A robot's base axis is driven by a servo motor through this pinion, which sits on the motor's 24 mm shaft; measured from the motor's flange face, the motor's pilot ends at 3.5 mm, and the shaft ends at 40 mm, has an 8 mm key standing 3 mm proud from 6 to 35 mm, and an M6 thread in its end. The pinion drives a wheel of module 2 with 84 teeth, thinned by 0.04 mm, on a parallel axis 106 mm away, whose teeth lie from 35 to 51 mm; because only the motor's pilot sets that distance, the mesh needs 0.18 mm of backlash. It passes 24 N·m at the peak and turns at up to 4,300 rpm in grease, inside a 52 mm bore that ends at 54 mm, and 1,500 are needed a year.

The centre distance fixes the count: 2 × 106 / 2 − 84 = 22 teeth. They run from 34 to 52 mm, 1 mm past the wheel at each end, so a small axial error costs no contact. Their tips are 48 mm across and go in through the 52 mm bore with the motor.

At the peak the teeth carry 24 N·m / 22 mm = 1.1 kN, or about 100 MPa at the root. Wear at 4,300 rpm matters more, so the pinion is 16MnCr5: turned, hobbed, slotted for the key, case-hardened, then ground in the bore and on the flanks. The teeth are thinned by 0.14 mm, which with the wheel's 0.04 gives the backlash.

A 38 mm hub covers the key and leaves 3.7 mm of metal over the keyway. The keyway ends at 36 mm and the web closes the bore at 40 mm; if the bore ran square into the web, neither the slotting tool nor the grinding wheel would have a run-out. So the bore has a groove 32 mm across from 36 to 40 mm, turned before the keyway is slotted. It clears the keyway's corners, which lie 31.6 mm across, and leaves 3.5 mm of metal under the tooth roots. A 5 mm web seats on the shaft's end, and an M6 screw pulls it tight. The screw's head sinks in an 11 mm counterbore, so nothing stands beyond the teeth.

CAD program (CadQuery, mm):

```python
"""J1 pinion."""

import math
import cadquery as cq


def polar(r, degrees):
    return r * math.cos(math.radians(degrees)), r * math.sin(math.radians(degrees))


LEAD_IN = 0.5
EASY = 0.07  # the thinning of a gear that a motor's or a reducer's pilot locates: its mesh has 0.09 modules of backlash, the others 0.04
KEY_PROUD = {4: 1.5, 5: 2, 6: 2.5, 8: 3}

# J1's motor
shaft, shaft_long, key = 24, 40, 8

# the teeth
module, count, start, end = 2, 22, 34, 52
backlash = round(module * EASY, 3)
tip_r = module * (count + 2) / 2

bottom = 4
bore_end = shaft_long - 4


def half_tooth(module, count, r, thinner):
    """Half the angle that a 20 degree involute tooth takes at a radius."""
    pitch_r = module * count / 2
    pitch_roll, roll = (math.acos(min(1, pitch_r * math.cos(math.radians(20)) / at)) for at in (pitch_r, r))
    return math.degrees((math.pi * module / 2 - thinner) / 2 / pitch_r + math.tan(pitch_roll) - pitch_roll - math.tan(roll) + roll)


def tooth_gaps():
    """Involute gaps; a tooth stands on +x."""
    pitch_r = module * count / 2
    root = pitch_r - 1.25 * module
    foot = max(pitch_r * math.cos(math.radians(20)), pitch_r - module)
    top = pitch_r + 1.05 * module
    step = 360 / count

    def flank(middle, side):
        points = []
        for r in (root, foot, pitch_r + 0.1 * module, top):
            half = half_tooth(module, count, r, backlash)
            if r == root:
                half += math.degrees(0.15 * module / r)
            points.append(polar(r, middle + side * half))
        return points

    gaps = cq.Workplane("XY", origin=(0, 0, start)).circle(top + module).moveTo(*flank(0, -1)[0])
    for k in range(count):
        up, down = flank(k * step, -1), flank(k * step, 1)[::-1]
        if k:
            gaps = gaps.lineTo(*up[0])
        gaps = (
            gaps.lineTo(*up[1])
            .threePointArc(up[2], up[3])
            .lineTo(*down[0])
            .threePointArc(down[1], down[2])
            .lineTo(*down[3])
        )
    return gaps.close().extrude(end - start)


# (r, z) corners, with a lead-in chamfer on the outside corners
profile = [
    (19 - LEAD_IN, bottom),
    (19, bottom + LEAD_IN),
    (19, start),
    (tip_r - LEAD_IN, start),
    (tip_r, start + LEAD_IN),
    (tip_r, end - LEAD_IN),
    (tip_r - LEAD_IN, end),
    (5.5, end),
    (5.5, 45),
    (3.3, 45),
    (3.3, shaft_long),
    (16, shaft_long),  # the slotting tool and the grinding wheel run out into the 32 groove
    (16, bore_end),
    (shaft / 2 + LEAD_IN, bore_end),
    (shaft / 2, bore_end - LEAD_IN),
    (shaft / 2, bottom + LEAD_IN),
    (shaft / 2 + LEAD_IN, bottom),
]

gear = cq.Workplane("XZ").polyline(profile).close().revolve(360, (0, 0), (0, 1))
gear = gear.cut(tooth_gaps())

keyway_top = shaft / 2 + KEY_PROUD[key] + 0.3
keyway = cq.Workplane("XY", origin=(0, 0, bottom)).box(
    keyway_top, key, bore_end - bottom, centered=(False, True, False)
)

result = gear.cut(keyway)
```
